- Holds a vacuum pump's oil and parts the mist from its exhaust; its walls shed heat. 1,500 a year.
- Datum: floor under the middle of the front face; x toward the pump, y back, z up, mm.
- Pump flange at x 63: M8 studs at y 39 and 99, z 50 and 196. A plate 64 wide, z 76–150, stands 6.5 proud into the tank with its screw heads. The gas comes out above it, 58 wide, up to z 160.
- Front covers: M5 on a 67 square at z 205 and an 81 square at z 67.5.
- Rear cover: M6 at x ±40.5, z 29, 101, 173, 245.
- Mist cartridge, 60 × 250, drawn out forwards at z 205; gas enters its rear spigot, 32.3 × 12.
- Oil return: M8×1 at (63, 169.5, 169). Valve block: M5 at (58, 13.5), z 203 and 217.
- Foot: M8 at (0, 110, 15). Two M20×1.5 plugs.
- Motor alongside, from y 286 back: axis at x 136, z 130, radius 85 over its fins.
- 1.3 litres at 80 °C, level z 70; 0.6 bar.

The gas needs a long way round: in at the side, back over the oil, up behind a bulkhead and forward through the cartridge. A deck under the cartridge and a 12 mm bulkhead make that path. Such closed rooms call for a sand core, so the tank is sand cast in aluminium A356. The openings for covers and pump also carry the core.

Walls are 6 mm, and 4.9 mm at the long bevels. The tallest plain stretch, 137 mm below the deck, bears 0.06 × 137² / (2 × 6²) = 16 MPa at 0.6 bar. At its lower end, in the bevel, that becomes 0.06 × 137² / (2 × 4.9²) = 23 MPa, still low for A356. The end walls are 18 mm, so that the M5 and M6 holes stay blind and cannot leak.

Two cast rails guide the cartridge to its bored seat, which has a funnel for the O-ring. The drain's lower edge is level with the floor, so the sump empties. Four long ribs on the outer side help to shed heat.

The part in build123d (millimetres):

```python
"""Tank."""

from collections import namedtuple
from math import sqrt
from build123d import *

X, Y, Z = Vector(1, 0, 0), Vector(0, 1, 0), Vector(0, 0, 1)
Holes = namedtuple("Holes", "at out depth d pitch", defaults=[0])  # mouths, and the way they face; tapped if they have a pitch


def square(side):
    return [(i * side / 2, j * side / 2) for i in (-1, 1) for j in (-1, 1)]


def level(z, points=((0, 0),)):
    return [(x, y, z) for x, y in points]


M5 = (5, 0.8)
M6 = (6, 1)
M8 = (8, 1.25)
M8_FINE = (8, 1)
M20_FINE = (20, 1.5)
GASKET_T = 1
SAND_DRAFT = 1
SAND_STOCK = 2.5
BLEND = 3
AXIS_Z = 130
STAGE_Y = 158
STAGE_L = 90
END = STAGE_L / 2
TANK_FACE = -72
PAD_SPAN = (-90, 76)
STUDS = [(y, z) for y in (-80, 66) for z in (-30, 30)]
FOOT_D = 25
FOOT_H = 15
COVER_T = 14
BALLAST_X = -72
BALLAST_Z = 223
HOLDER_W = 12
HOLDER_H = 26
HOLDER_EAR = 10
HOLDER_BOLTS = Holes([(HOLDER_W / 2, HOLDER_EAR, z) for z in (-6, -20)], X, HOLDER_W, 5.5)
TANK_X, TANK_Y, TANK_W, TANK_L, TANK_H, TANK_Z, TANK_CORNER = -136, 89, 96, 332, 240, 137, 9
RIB_Y, RIB_PITCH, RIBS, RIB_T, RIB_H, RIB_L = 165, 24.5, 11, 5, 8, 33
EXHAUST_Z = 205
EXHAUST_T = 17
COVER_R = 7
SUMP_Z = 67.5
SUMP_T = 16
FIN_SPAN, FIN_LEVELS = (70, 310), (38, 56, 74, 92)
TANK_WALL, END_WALL, DECK_Z, BULKHEAD_Y, BULKHEAD_T = 6, 18, 166, 265, 12
TANK_STOCK = 3.5
CORE_PRINT = 35
PLUG_BOSS = 28
EXHAUST_WINDOW, SUMP_WINDOW, REAR_WINDOW, VALVE_WINDOW, VALVE_Y = 65, 64, (62, 208), (68, 86), -14
REAR_T = 7.5
PAD_X, PAD_Y, PLUG_X = TANK_FACE - GASKET_T - TANK_X, STAGE_Y - TANK_Y, -TANK_W / 2 - 8
EYE_T = 10
COPPER_T = 1.5
EYE_OFF = COPPER_T + EYE_T / 2
PIPE_PLANE = END + COVER_T + EYE_OFF
EXHAUST_BOLTS = Holes(level(EXHAUST_T, square(67)), Z, EXHAUST_T, 5.5)
SUMP_BOLTS = Holes(level(SUMP_T, square(81)), Z, SUMP_T, 5.5)
REAR_BOLTS = Holes(level(REAR_T, [(x, y) for x in (-40.5, 40.5) for y in (-108, -36, 36, 108)]), Z, REAR_T, 6.6)
TANK_FRONT = Holes([(x, 0, z + y) for h, z in ((EXHAUST_BOLTS, EXHAUST_Z), (SUMP_BOLTS, SUMP_Z)) for x, y, _ in h.at], -Y, 13.5, *M5)
TANK_REAR = Holes([(x, TANK_L, TANK_Z + y) for x, y, _ in REAR_BOLTS.at], Y, 13.5, *M6)
TANK_STUDS = Holes([(PAD_X, PAD_Y + z, AXIS_Z + y) for y, z in STUDS], X, 14, *M8)
TANK_RETURN = [Holes([(PAD_X, PAD_Y + PIPE_PLANE + 35, DECK_Z + 3)], X, *size) for size in ((8.5, *M8_FINE), (30, 4))]
HOLDER_SEAT = Vector(BALLAST_X - HOLDER_W / 2 - TANK_X, PAD_Y - PIPE_PLANE + HOLDER_EAR, BALLAST_Z - HOLDER_H / 2)
TANK_HOLDER = Holes([(HOLDER_SEAT.X, HOLDER_SEAT.Y, BALLAST_Z + z) for _, _, z in HOLDER_BOLTS.at], X, 10, *M5)
TANK_PLUGS = Holes([(PLUG_X, 29, z) for z in (32.5, 133)], -X, 22, *M20_FINE)  # the drain's sill is level with the sump's floor
TANK_FOOT = Holes([(0, 110, FOOT_H)], -Z, 14, *M8)
CARTRIDGE_SEAT = Holes([(0, BULKHEAD_Y + BULKHEAD_T + 1, EXHAUST_Z)], Y, BULKHEAD_T + 2, 32.5)
FUNNEL = 4
RAIL_X, RAIL_SPAN, RAIL_GAP, RAIL_RAMP = 15, (32, 248), 1.2, 20  # two rails lead the cartridge to its seat
CARTRIDGE_D = 60


def facing(at, out, x=None):
    return Location(Plane(at, x_dir=x, z_dir=out))


def mouths(place, holes, lift=0):
    """The place of each hole's mouth on a placed piece."""
    return [place * facing(at, holes.out) * Pos(0, 0, lift) for at in holes.at]


def rod(d, z0, z1, mode=Mode.ADD):
    with Locations((0, 0, (z0 + z1) / 2)):
        Cylinder(d / 2, abs(z1 - z0), mode=mode)


def bore(d, z0, z1):
    rod(d, z0, z1, Mode.SUBTRACT)


def drill(*sets):
    for holes in sets:
        with Locations(*mouths(Pos(), holes)):
            bore(holes.d, 0, -holes.depth)
            if holes.pitch:
                bore(holes.d - holes.pitch, 0, -holes.depth - 2 * holes.pitch)


def mill_off(x=(-500, 500), y=(-500, 500), z=(-500, 500)):
    with Locations(tuple(sum(span) / 2 for span in (x, y, z))):
        Box(*(abs(b - a) for a, b in (x, y, z)), mode=Mode.SUBTRACT)


def blend_roots(r, *faces):
    """Fillets the foot of all that stands on these faces."""
    fillet([edge for face in faces for wire in face.inner_wires() for edge in wire.edges()], r)


def patch(x, y):
    """A rectangle between two x and two y, inside a BuildSketch."""
    with Locations((sum(x) / 2, sum(y) / 2)):
        Rectangle(x[1] - x[0], y[1] - y[0])


def round_corners(sketch, r):
    """Rounds every sharp corner of a sketch's outline."""
    edges = sketch.face().outer_wire().order_edges()
    sharp = [b @ 0 for a, b in zip([edges[-1], *edges], edges) if (a % 1).get_angle(b % 0) > 5]
    fillet([v for v in sketch.vertices() if any((Vector(v) - p).length < 0.01 for p in sharp)], r)


def tank_casting():
    """The tank's outside; it parts at x = 0."""
    wall, outer, top = Plane.YZ.offset(TANK_W / 2), Plane.YZ.offset(-TANK_W / 2).reverse(), TANK_Z + TANK_H / 2 - TANK_CORNER - 1
    drain, fill = TANK_PLUGS.at
    with BuildPart() as p:
        with BuildSketch(Plane.YZ):
            patch((-TANK_STOCK, TANK_L + TANK_STOCK), (TANK_Z - TANK_H / 2, TANK_Z + TANK_H / 2))
        extrude(amount=TANK_W / 2, taper=SAND_DRAFT)
        chamfer(p.faces().sort_by(Axis.X)[-1].edges().filter_by(Axis.Y), TANK_CORNER)
        with BuildSketch(Plane.YZ):  # pad for the foot
            with Locations((TANK_FOOT.at[0][1], FOOT_H + SAND_STOCK)):
                Rectangle(FOOT_D + 5, 4 * SAND_STOCK)
        extrude(amount=FOOT_D / 2 + 2, taper=SAND_DRAFT)
        mirror(about=Plane.YZ)
        with BuildSketch(wall):  # pad for the cylinder and boss for the oil return
            with Locations((PAD_Y, AXIS_Z + sum(PAD_SPAN) / 2)):
                RectangleRounded(STAGE_L - 1, PAD_SPAN[1] - PAD_SPAN[0], COVER_R)
            with Locations(TANK_RETURN[0].at[0][1:]):
                Circle(10)
        extrude(amount=PAD_X + SAND_STOCK - TANK_W / 2, taper=2 * SAND_DRAFT)
        with BuildSketch(wall), Locations((HOLDER_SEAT.Y, HOLDER_SEAT.Z)):  # boss for the ballast holder
            SlotOverall(HOLDER_H + 1, HOLDER_W, rotation=90)
        extrude(amount=HOLDER_SEAT.X + SAND_STOCK - TANK_W / 2, taper=2 * SAND_DRAFT)
        with BuildSketch(outer):  # boss of the fill plug
            with Locations((fill[1], -fill[2])):
                Circle(PLUG_BOSS / 2)
            with Locations(*[(sum(FIN_SPAN) / 2, -z) for z in FIN_LEVELS]):  # cooling ribs
                SlotOverall(FIN_SPAN[1] - FIN_SPAN[0], TANK_WALL)
        extrude(amount=SAND_STOCK - PLUG_X - TANK_W / 2, taper=2 * SAND_DRAFT)
        blend_roots(2, *p.faces().filter_by(Plane.YZ).sort_by(SortBy.AREA)[-2:])
        with BuildSketch(Plane.YZ.offset(PLUG_X - SAND_STOCK)), Locations(drain[1:]):  # boss of the drain plug, across the bevel
            Circle(PLUG_BOSS / 2)
        extrude(amount=SAND_STOCK - PLUG_X - TANK_W / 2 + TANK_CORNER, taper=-SAND_DRAFT)
        with BuildPart():  # ribs toward the pump, their tops in line with the bevel
            with BuildSketch(wall), Locations((RIB_Y, top - RIB_L / 2)), GridLocations(RIB_PITCH, 0, RIBS, 1):
                Rectangle(RIB_T, RIB_L)
            extrude(amount=RIB_H, taper=2 * SAND_DRAFT)
            split(bisect_by=Plane((TANK_W / 2, 0, top), z_dir=X + Z), keep=Keep.BOTTOM)
    return p.part


def cartridge_rails():
    crown = EXHAUST_Z - DECK_Z - sqrt(((CARTRIDGE_D + TANK_WALL) / 2 + RAIL_GAP)**2 - RAIL_X**2)
    with BuildPart() as p:
        with BuildSketch(Plane.XZ.offset(-RAIL_SPAN[1])) as section:
            patch((-2 * RAIL_X, 2 * RAIL_X), (DECK_Z - TANK_WALL + 1, DECK_Z))
            with Locations((0, DECK_Z + crown / 2)), GridLocations(2 * RAIL_X, 0, 2, 1):
                SlotCenterToCenter(crown, TANK_WALL, rotation=90)
            round_corners(section, 2)
        extrude(amount=RAIL_SPAN[1])
        split(bisect_by=Plane((0, RAIL_SPAN[0], DECK_Z), z_dir=Z.rotate(Axis.X, RAIL_RAMP)), keep=Keep.BOTTOM)
    return p.part


def tank_core():
    """Sump, riser and filter chamber, with the windows that carry the core."""
    floor, roof = TANK_Z - TANK_H / 2 + TANK_WALL, TANK_Z + TANK_H / 2 - TANK_WALL
    with BuildPart() as p:
        with BuildSketch(Plane.YZ):
            patch((END_WALL, BULKHEAD_Y), (DECK_Z, roof))
            patch((END_WALL, TANK_L - END_WALL), (floor, DECK_Z - TANK_WALL))
            patch((BULKHEAD_Y + BULKHEAD_T, TANK_L - END_WALL), (floor, roof))
        extrude(amount=TANK_W / 2 - TANK_WALL, both=True)
        fillet(p.edges(), TANK_CORNER - 1)
        add(cartridge_rails(), mode=Mode.SUBTRACT)
        with Locations(TANK_FOOT.at[0]):  # metal round the foot's thread
            Cone(14, 8, 22, align=(Align.CENTER, Align.CENTER, Align.MIN), mode=Mode.SUBTRACT)
        with Locations(facing((0, BULKHEAD_Y, EXHAUST_Z), Y)):  # lead-in for the cartridge's O-ring
            Cone(CARTRIDGE_SEAT.d / 2 + FUNNEL, CARTRIDGE_SEAT.d / 2 - FUNNEL, 2 * FUNNEL, align=(Align.CENTER, Align.CENTER, Align.MIN))
        with BuildSketch(Plane.XZ):
            with Locations((0, EXHAUST_Z)):
                Circle(EXHAUST_WINDOW / 2)
            with Locations((0, SUMP_Z)):
                RectangleRounded(SUMP_WINDOW, SUMP_WINDOW, COVER_R)
        with BuildSketch(Plane.XZ.offset(-TANK_L)), Locations((0, TANK_Z)):
            RectangleRounded(*REAR_WINDOW, COVER_R)
        with BuildSketch(Plane.XZ.offset(-BULKHEAD_Y)), Locations((0, EXHAUST_Z)):
            Circle(CARTRIDGE_SEAT.d / 2 - SAND_STOCK)
        with BuildSketch(Plane.YZ.offset(PAD_X)), Locations((PAD_Y, AXIS_Z + VALVE_Y)):
            RectangleRounded(*VALVE_WINDOW, BLEND + 2)
        extrude(amount=CORE_PRINT, both=True)
    return p.part


with BuildPart() as p:
    add(tank_casting())
    add(tank_core(), mode=Mode.SUBTRACT)
    for beyond in (dict(y=(-500, 0)), dict(y=(TANK_L, 500)), dict(x=(PAD_X, 500)), dict(x=(-500, PLUG_X)), dict(z=(0, FOOT_H))):
        mill_off(**beyond)
    mill_off(x=(HOLDER_SEAT.X, 500), y=(0, HOLDER_SEAT.Y + HOLDER_W / 2))
    drill(TANK_FRONT, TANK_REAR, TANK_STUDS, TANK_HOLDER, *TANK_RETURN, TANK_PLUGS, TANK_FOOT, CARTRIDGE_SEAT)

result = p.part
```
